- Carries current and motion into a vacuum interrupter.
- Datum: back of the moving contact, z = 0, contacts closed. The contact has a 12 mm hole, 4 mm deep, closed by a support on a 0.05 mm foil.
- A bellows shield with a 22.2 mm hole is brazed on, its upper face at z = 5.5.
- A fixed guide, pushed on last from the outer end, has a 26.2 mm bore, four lips of 22.2 mm bore at z = 88.5 to 91.5, and four keys 3.8 mm wide, 22.2 across their tips, from z = 61.5 up.
- Outer end at z = 125: M10 drive rod, 20 mm in; link clamp, 20 mm bore, 22 long; a spanner hold.
- Opens 11 mm. The guide must stop it at 13. Wear lets it sink 3 mm, which must show above the guide.
- 1250 A, 3200 N push, 400 N pull, 30 N m.

Oxygen-free copper carries the current without spoiling the vacuum. The steps are small, so the stem is turned from bar, then milled.

A 22 mm foot, 5.5 mm high, takes the bellows shield under the shoulder of a 26 mm shank. The shank ends at z = 75.5, exactly 13 mm below the lips, so its upper shoulder is the stop. Above it, 22 mm runs in the lips with 0.2 of play. The last 27 mm is 20 mm across and plain: 22 for the clamp and 5 beyond it. Its solid root carries 4.0 A/mm².

The spanner hold is on the link clamp, because flats on the last 5 mm would not hold 30 N m. Spread over half of each flat, 8.7 mm wide and 5 high if they are 18 mm apart, it presses 316 MPa, five times the 60 or so at which copper softened by brazing yields; they would be good for 5 N m. Even 12 mm apart, 1 mm from the thread, they would take 94 MPa. The clamp, closed on the 20 mm over its 22 mm length, holds 30 N m with 11 MPa of grip at a friction of 0.2. So it is closed first, and a spanner holds it while the drive rod is tightened. The breaker's designer is asked for 20 MPa of grip and for two parallel sides on the clamp, at least 20 mm wide and 10 high, on which 30 N m presses 30 MPa.

Four keyways, 4 mm wide and 2 deep, stop twist. They run 31 mm down from the shank's top, so the keys still have 4 mm to the ends at the 13 mm stop, and they are open upward so the guide can be pushed on last.

A 1.6 mm dot is centred 2.5 mm above the guide. After 3 mm of wear it has almost vanished.

The model, in CadQuery:

```python
"""Moving stem."""

from math import radians, tan
import cadquery as cq

BRAZE_GAP = 0.1
EDGE = 0.5  # chamfer of turned ends
STROKE, OVERTRAVEL = 11, 2
TRAVEL = STROKE + OVERTRAVEL
BODY_H = 178
ARRIS = 0.2
CAP_T = 1
RETAINER_H = 8
SHIELD_T = 0.8
HOOD_BOSS = 4
HOOD_GAP = 0.7
BELLOWS_H = 69
CUP_FLOOR = 5
SPIGOT_D, RECESS, FOIL_T = 12, 1, 0.05
SUPPORT_UP = CUP_FLOOR - RECESS
SPIGOT_H = SUPPORT_UP - FOIL_T
PAD_H = 6
SHANK_D, FOOT_D, FOOT_H = 26, 22, HOOD_GAP + HOOD_BOSS + SHIELD_T
TIP_D, TIP_H, SHOULDER_D, SHOULDER_H = 20, 27, 22, 6.5
DOT_D, DOT_DEPTH, DOT_UP, DOT_TURN = 1.6, 0.8, 2.5, -23
KEYS, KEYWAY_W, KEYWAY_L = 4, 4, 31
MOVING_THREAD = (10, 1.5, 8.5)
THREAD_DEPTH, DRILL_DEPTH, DRILL_POINT = 20, 25, 140
GUIDE_H = 12
LIP_T = 3
CAP_TOP = PAD_H + BODY_H
GUIDE_Z = CAP_TOP + RETAINER_H
TOP = GUIDE_Z + GUIDE_H + SHOULDER_H + TIP_H
BELLOWS_Z = CAP_TOP - CAP_T - BELLOWS_H
MOVING_Z = BELLOWS_Z - SHIELD_T - HOOD_GAP
MOVING_H = TOP - MOVING_Z
STOP_H = GUIDE_Z + GUIDE_H - LIP_T - TRAVEL - MOVING_Z


def point_length(drill):
    return drill / 2 / tan(radians(DRILL_POINT / 2))


def tapped_hole(size, pitch, drill):
    """A blind terminal thread, from z = 0 upward."""
    return (
        cq.Workplane("XZ")
        .polyline([
            (0, 0),
            (size / 2 + EDGE, 0),
            (size / 2, EDGE),
            (size / 2, THREAD_DEPTH),
            (drill / 2, THREAD_DEPTH),
            (drill / 2, DRILL_DEPTH),
            (0, DRILL_DEPTH + point_length(drill)),
        ])
        .close()
        .revolve(360, (0, 0), (0, 1))
    )


shoulder = MOVING_H - TIP_H
spigot_r = (SPIGOT_D - BRAZE_GAP) / 2
stem = (
    cq.Workplane("XZ")
    .polyline([
        (0, -SPIGOT_H),
        (spigot_r, -SPIGOT_H),
        (spigot_r, 0),
        (FOOT_D / 2, 0),
        (FOOT_D / 2, FOOT_H),
        (SHANK_D / 2, FOOT_H),
        (SHANK_D / 2, STOP_H - ARRIS),
        (SHANK_D / 2 - ARRIS, STOP_H),
        (SHOULDER_D / 2, STOP_H),
        (SHOULDER_D / 2, shoulder - EDGE),
        (SHOULDER_D / 2 - EDGE, shoulder),
        (TIP_D / 2, shoulder),
        (TIP_D / 2, MOVING_H - EDGE),
        (TIP_D / 2 - EDGE, MOVING_H),
        (0, MOVING_H),
    ])
    .close()
    .revolve(360, (0, 0), (0, 1))
)

# keyways against twist
keyway = (
    cq.Workplane("YZ", origin=(SHOULDER_D / 2, 0, STOP_H))
    .slot2D(2 * KEYWAY_L, KEYWAY_W, 90)
    .extrude(KEYWAY_W)
)
for k in range(KEYS):
    stem = stem.cut(keyway.rotate((0, 0, 0), (0, 0, 1), k * 360 / KEYS))

# sinks into the guide as the contacts wear
wear_dot = (
    cq.Workplane("XZ", origin=(0, -SHOULDER_D / 2, GUIDE_Z + GUIDE_H + DOT_UP - MOVING_Z))
    .circle(DOT_D / 2)
    .extrude(-DOT_DEPTH)
    .rotate((0, 0, 0), (0, 0, 1), DOT_TURN)
)
stem = stem.cut(wear_dot)

# M10 for the breaker's drive rod, tightened with the stem held by the link clamp
thread = tapped_hole(*MOVING_THREAD).rotate((0, 0, 0), (1, 0, 0), 180).translate((0, 0, MOVING_H))
result = stem.cut(thread)
```
